- Mounting plate for a robot's drives and switchgear, about 10 kg in all, fitted out on the bench and then hung on a cast wall.
- Datum: the wall's middle line (x) and the floor (z).
- The cabinet slides on afterwards; its front flanges leave an opening 368 mm wide. Its inside runs from z = 103 to 798.
- Cables come through the wall in 70 mm openings at x = ±150, z = 500.
- The wall has four M6 threads for the plate, at x = ±168, z = 217 and 753. Spacers 12 mm long hold the plate off the wall.
- To be carried: four servo drives and a braking resistor, each with two M4 screws 164 mm apart, centred at z = 660; two top hat rails at z = 270 and 400, each with three M4 screws 100 mm apart; a mains filter with two, 104 mm apart; three small resistors with two each, 74 mm apart; a 110 x 70 mm circuit board on four M3 standoffs, 100 x 60 mm apart, centred at x = 0, z = 510.
- The plate must be earthed.
- The robot's stops shake it all day. Yearly need: 300.

At 360 x 560 mm the plate passes the cabinet's flanges with 4 mm to spare on each side and stands from z = 205 to 765.

I choose 4 mm galvanised sheet. It is thick enough for M4 threads cut directly in it, more than five turns each, so the devices need no nuts behind. The zinc needs no paint, and the earth screw gets bare metal.

The drives sit in a row at the top, the rails below, and the board between them. Two 50 mm holes line up with the wall's cable openings and take a grommet and a cable gland. Four 4.2 mm holes receive pressed-in standoffs for the board.

Four 6.6 mm holes near the corners, 336 x 536 mm apart, hang the plate on the wall. The spread keeps the loaded plate steady through the stops.

Outline and large holes are cut by laser. The threads and the standoff holes are drilled, because they need a truer bore.

CAD program (CadQuery, mm):

```python
"""Electrical plate, drawn lying on its back.

x runs to the right as one faces the devices, y is the height above the floor (the brief's z), and z = 0 is the side toward the wall.
"""

import cadquery as cq

HARNESS_X, HARNESS_Z = 150, 500
PANEL_W = 360
PANEL_H = 560
PANEL_Z = 485
PANEL_T = 4
GROMMET_D = 50
PANEL_SCREWS = [(x, z) for x in (-168, 168) for z in (217, 753)]
DRIVE_Z = 660
DRIVE_H = 150
DRIVES = {"lift": (-125, 85, 170), "swing": (-38, 65, 170), "reach": (27, 40, 130), "wrist": (79, 40, 130)}  # place, width, depth
RESISTOR_X, MAINS_FILTER = 150, (145, 290)
SHORTING_X = {"swing": 66, "reach": 86, "wrist": 106}
SHORTING_Z = 515
SHORTING_HOLES = [(0, -37), (0, 37)]
DIN_RAILS = {"DIN rail": (-27, 270, 300), "Long DIN rail": (0, 400, 354)}  # place, height, length
DIN_HOLES = [(u, 0) for u in (-100, 0, 100)]
BOARD_AT = (0, 510)
BOARD_HOLES = [(a * 50, b * 30) for a in (-1, 1) for b in (-1, 1)]
CLEAR = {3: 3.4, 4: 4.5, 5: 5.5, 6: 6.6, 8: 9, 10: 11}


def shifted(points, a, b):
    return [(x + a, y + b) for x, y in points]


DRIVE_SCREWS = [(x, DRIVE_Z + s * (DRIVE_H / 2 + 7)) for x in [d[0] for d in DRIVES.values()] + [RESISTOR_X] for s in (-1, 1)]
DIN_SCREWS = [hole for x, z, _ in DIN_RAILS.values() for hole in shifted(DIN_HOLES, x, z)]
SHORTING_SCREWS = [hole for x in SHORTING_X.values() for hole in shifted(SHORTING_HOLES, x, SHORTING_Z)]
FILTER_SCREWS = [(MAINS_FILTER[0], MAINS_FILTER[1] + s * 52) for s in (-1, 1)]
EARTH_STUD = (-120, 222)
GROMMETS = [(s * HARNESS_X, HARNESS_Z) for s in (-1, 1)]

plate = (
    cq.Workplane("XY")
    .moveTo(0, PANEL_Z)
    .rect(PANEL_W, PANEL_H)
    .extrude(PANEL_T)
    .edges("|Z")
    .fillet(6)
    .faces(">Z")
    .workplane(origin=(0, 0, 0))
    .pushPoints(PANEL_SCREWS)
    .hole(CLEAR[6])
    .pushPoints(GROMMETS)
    .hole(GROMMET_D)
    .pushPoints(shifted(BOARD_HOLES, *BOARD_AT))
    .hole(4.2)  # clinch standoffs M3
    .pushPoints(DRIVE_SCREWS + DIN_SCREWS + FILTER_SCREWS + SHORTING_SCREWS + [EARTH_STUD])
    .hole(4)  # tapped M4, through
)

result = plate
```
